Design the rear half of a drone's tilting camera housing, which has to close round two fixed 3 mm pins, keep the camera on its seat and end the tilt at 65° down. From the tilt axis, in whose plane it meets the front half on an outline of 18.4 × 10.6 mm, the camera's back is 0.2 mm ahead, its 12.5 × 0.15 mm flex leaves rearward 3.15 mm below, and 1.4 × 8 mm screws at x ±5.9 must reach at least 3 mm into the front half. The pins end 7.6 mm from the middle; a fixed plate lies 8.1 mm above the axis, and from it hangs a stop, 12 mm wide, whose rear lower corner is 4.9 mm ahead and 5.33 mm up. Yearly need: 200,000.

The screws set the depth: at 4.8 mm behind the axis, an 8 mm screw reaches 3.2 mm into the front half. The part is an ABS moulding with 1.2 mm walls and half of each pin's bore in its parting face.

Two ribs rise from the rear wall to 0.04 mm beyond the camera's back, so tightening the screws presses the camera on to its seat. The flex leaves through a slot of 12.9 × 1.1 mm.

For the stop, a ridge 12 mm wide stands on top. With the housing turned by 65°, the fixed corner lies 4.9 sin 65° + 5.33 cos 65° = 6.69 mm from the axis, measured square to the housing's top. The ridge is 6.66 mm high. It ends 4.2 mm behind the axis, so its corner swings at 7.9 mm and clears the plate by 0.2 mm.

CAD program (CadQuery, mm):

```python
"""Camera back. The origin is on the tilt axis, in the middle of the housing; +z points ahead, along the lens, and +y up."""

import math
import cadquery as cq

STOUT = 1.2
RIB_DRAFT = 0.6
INSIDE_R = 0.3  # round the floor of the cavity
SMALL_CLEAR = 1.6
STOP_GAP = 0.03
CAM_W, CAM_H, CAM_FRONT, CAM_BACK, CAM_SCREW_X = 18.4, 10.6, 7.5, 4.8, 5.9
PIN_D = 3
TILT_RANGE = 65
MODULE_W = 8
MODULE_L = 7
MODULE_Z = CAM_FRONT - 0.3 - MODULE_L
FLEX_Y = -3.15
FLEX_W = 12.5


def tan(degrees):
    return math.tan(math.radians(degrees))


def block(x0, x1, y0, y1, z0, z1, draft=RIB_DRAFT):
    """An outline at z0, drafted toward z1."""
    lean = abs(z1 - z0) * tan(draft)
    return (
        cq.Workplane("XY", origin=((x0 + x1) / 2, (y0 + y1) / 2, z0))
        .rect(x1 - x0, y1 - y0)
        .workplane(offset=z1 - z0)
        .rect(x1 - x0 - 2 * lean, y1 - y0 - 2 * lean)
        .loft(ruled=True)
    )


CAM_SCREWS = [(CAM_SCREW_X, 0), (-CAM_SCREW_X, 0)]
STOP_RIB = (-4.9, CAM_H / 2 + STOP_GAP)  # the fixed stop's rear lower corner: how far behind the tilt axis, and how far above it
STOP_RIDGE = -STOP_RIB[0] * math.sin(math.radians(TILT_RANGE)) + STOP_RIB[1] * math.cos(math.radians(TILT_RANGE)) - STOP_GAP


def camera_outline(inset):
    return cq.Sketch().rect(CAM_W - 2 * inset, CAM_H - 2 * inset).vertices().fillet(2 - inset)


def camera_body(depth, inset=0.0):
    height = depth - inset
    end = camera_outline(inset + height * tan(RIB_DRAFT)).moved(cq.Location(cq.Vector(0, 0, -height)))
    return cq.Workplane("XY").placeSketch(camera_outline(inset), end).loft(ruled=True)


def post_outline(grow):
    inner, neck, wall = MODULE_W / 2 + 0.15, CAM_W / 2 - 1.8, CAM_W / 2 - 0.6
    shift = grow * math.tan(math.atan2(0.7, 0.9) / 2)
    half = [
        (inner - grow, 1.7 + grow),
        (neck - 0.9 + shift, 1.7 + grow),
        (neck + shift, 1 + grow),
        (wall + grow, 1 + grow),
    ]
    return [(x, -y) for x, y in half] + half[::-1]


def camera_posts(root):
    """The screws' posts."""
    return (
        cq.Workplane("XY")
        .polyline(post_outline(0)).close()
        .workplane(offset=root)
        .polyline(post_outline(abs(root) * tan(RIB_DRAFT))).close()
        .loft(ruled=True)
        .mirror("YZ", union=True)
    )


trunnion_seats = (
    cq.Workplane("YZ", origin=(CAM_W / 2 - 1.7, 0, 0))
    .circle(PIN_D / 2 + 0.08)
    .extrude(3)
    .mirror("YZ", union=True)
)
screw_holes = cq.Workplane("XY").pushPoints(CAM_SCREWS).circle(SMALL_CLEAR / 2).extrude(-CAM_BACK)
flex_slot = cq.Workplane("XY", origin=(0, FLEX_Y, -CAM_BACK)).box(
    FLEX_W + 0.4, 1.1, STOUT + INSIDE_R, centered=(True, True, False)
)

# press the module on to its seat
ribs = block(1.6, 1.6 + STOUT, -2, 2, MODULE_Z + 0.04, 0.6 - CAM_BACK, draft=-RIB_DRAFT).mirror("YZ", union=True)

back = (
    camera_body(CAM_BACK).faces("<Z").edges().chamfer(0.5)
    .cut(camera_body(CAM_BACK, STOUT).faces("<Z").edges().fillet(INSIDE_R))
    .union(camera_posts(0.6 - CAM_BACK))
    .union(ribs)
    .union(block(-6, 6, CAM_H / 2 - 0.6, STOP_RIDGE, 0, 0.6 - CAM_BACK))  # ends the tilt
    .cut(trunnion_seats)
    .cut(screw_holes)
    .cut(flex_slot)
)

result = back
```
